Three swivels of a manipulator each have a disc brake. One caliper body fits all of them. Datum: the pads' centre, at mid-thickness of the disc; "out" points away from the disc.

- Disc: 7.5 mm thick, its edge 16 mm out.
- Pads: two, 30 × 12 mm, each held by an M6 screw, with 0.5 mm of gap when open. Drag: 720 N a pad.
- Air cylinder: 75 mm square, underneath, 1,800 N, four M6 screws on a 60 mm square.
- The body slides on two upright 16 mm posts, 50 mm out and 48 mm apart, in bushes 18 mm outside and 25 mm long. The posts have 22 mm shoulders; the body moves up to 3.5 mm each way.
- Above one disc, a stop block's face stands 25 mm in from the datum. A 40 mm ring can stop 36 mm in and 52 mm to the side. The posts of this brake hang from a plate 29 mm above the datum.
- Above another disc, a round flange's edge comes to 24 mm in, from 18.75 mm above the datum upward.
- 180 a year.

One C-shaped block carries both pads, so the cylinder's push closes inside it and the posts only guide it and take the drag. Aluminium 6061 keeps the sliding mass low. It is sawn from extruded bar and milled from three sides; 180 a year would not repay a die.

The throat is 18 mm high and ends 20 mm out, 4 mm past the disc's edge. Below it, the two cylinder screws farthest from the posts pull on 15 mm of metal, 76 mm wide: 900 × 50 / 2,850 = 16 MPa.

A single 30.2 mm bore from below guides the moving pad and ends as a 7.25 mm deep pocket for the fixed one. Its wall takes the drag, not the pad screws. The post bores are cut in the same set-up, with 23 mm recesses at both ends for the shoulders.

The upper jaw stops 19 mm in, 6 mm clear of the stop block and 5 mm clear of the flange. Its cut corners widen the gap to the ring from 2 to 10 mm.

The brake whose posts hang from a plate sets the body's height. Its top, 25 mm up, leaves 4 mm under the plate, and so 0.5 mm at the full 3.5 mm of travel. At 26 mm the body would strike the plate 0.5 mm short of that travel.

The part in FreeCAD (millimetres):

```python
"""Caliper. The cylinder is screwed under it; one bore guides the moving pad and ends as the pocket of the fixed one."""

import FreeCAD as App
import Part
from FreeCAD import Vector


def grid(wide, high, x=0, y=0):
    """The four corners of a rectangle about (x, y)."""
    return [(x + i * wide / 2, y + j * high / 2) for i in (-1, 1) for j in (-1, 1)]


PRESS = 0.03  # interference of the bushes
LEAD_IN = 0.5
PITCH = {5: 0.8, 6: 1, 8: 1.25, 10: 1.5, 12: 1.75, 16: 2}
TAP_DEPTH = {5: 12, 6: 17, 8: 15, 10: 18, 12: 23}
DISC_T = 7.5
PAD_T = 12
PAD_GAP = 0.5
PAD_BORE = 30.2
PAD_BACK = DISC_T / 2 + PAD_GAP + PAD_T
CALIPER_W, CALIPER_BACK, CALIPER_FLOOR, CALIPER_TOP = 76, 63, -24, 25  # the top stays 0.5 clear of the posts' plate at full travel
THROAT_X, THROAT_W, JAW_NOSE, JAW_CORNER = 20, 18, 19, 12
BRAKE_BOLTS = grid(60, 60)
GUIDES = [(50, -24), (50, 24)]
GUIDE_BUSH = (16, 18, 25)
GUIDE_D = 22
GUIDE_ROOM = GUIDE_D + 1
UP, DOWN = Vector(0, 0, 1), Vector(0, 0, -1)


def holes(places, d):
    """Holes right through; a tapped one has its thread's diameter."""
    return [Part.makeCylinder(d / 2, 2000, Vector(x, y, -1000)) for x, y in places]


def blind_holes(places, d, depth, z, inward):
    return [Part.makeCylinder(d / 2, depth, Vector(x, y, z), inward) for x, y in places]


def tapped(places, d, z, inward):
    """Blind threads, drilled three pitches deeper than they are tapped."""
    depth = TAP_DEPTH[d]
    drill = round(d - PITCH[d] + 0.01, 1)
    return blind_holes(places, d, depth, z, inward) + blind_holes(places, drill, depth + 3 * PITCH[d], z, inward)


def countersink(places, d, mouth, z, inward):
    return [Part.makeCone(mouth / 2, d / 2, (mouth - d) / 2, Vector(x, y, z), inward) for x, y in places]


half = CALIPER_W / 2
body = Part.makeBox(half + CALIPER_BACK, CALIPER_W, CALIPER_TOP - CALIPER_FLOOR, Vector(-half, -half, CALIPER_FLOOR))
throat = Part.makeBox(CALIPER_W, CALIPER_W, THROAT_W, Vector(THROAT_X - CALIPER_W, -half, -THROAT_W / 2))

corner = [(-half, half), (JAW_CORNER - JAW_NOSE, half), (-JAW_NOSE, half - JAW_CORNER)]
outline = [(x, -y) for x, y in corner] + corner[::-1]
points = [Vector(x, y, CALIPER_TOP) for x, y in outline + outline[:1]]
nose = Part.Face(Part.makePolygon(points)).extrude(Vector(0, 0, -CALIPER_TOP))

cuts = [throat, nose]
cuts += blind_holes([(0, 0)], PAD_BORE, PAD_BACK - CALIPER_FLOOR, CALIPER_FLOOR, UP)
cuts += countersink([(0, 0)], PAD_BORE, PAD_BORE + 2 * LEAD_IN, CALIPER_FLOOR, UP)
cuts += holes([(0, 0)], 6)
cuts += tapped(BRAKE_BOLTS, 6, CALIPER_FLOOR, UP)
cuts += holes(GUIDES, GUIDE_BUSH[1] - PRESS)
for z, inward in ((CALIPER_FLOOR, UP), (CALIPER_TOP, DOWN)):
    cuts += blind_holes(GUIDES, GUIDE_ROOM, abs(z) - GUIDE_BUSH[2] / 2, z, inward)
cuts += countersink(GUIDES, GUIDE_BUSH[1] - PRESS, GUIDE_BUSH[1] + 2 * LEAD_IN, GUIDE_BUSH[2] / 2, DOWN)

for tool in cuts:
    body = body.cut(tool)

result = body.removeSplitter()
Part.show(result)
```
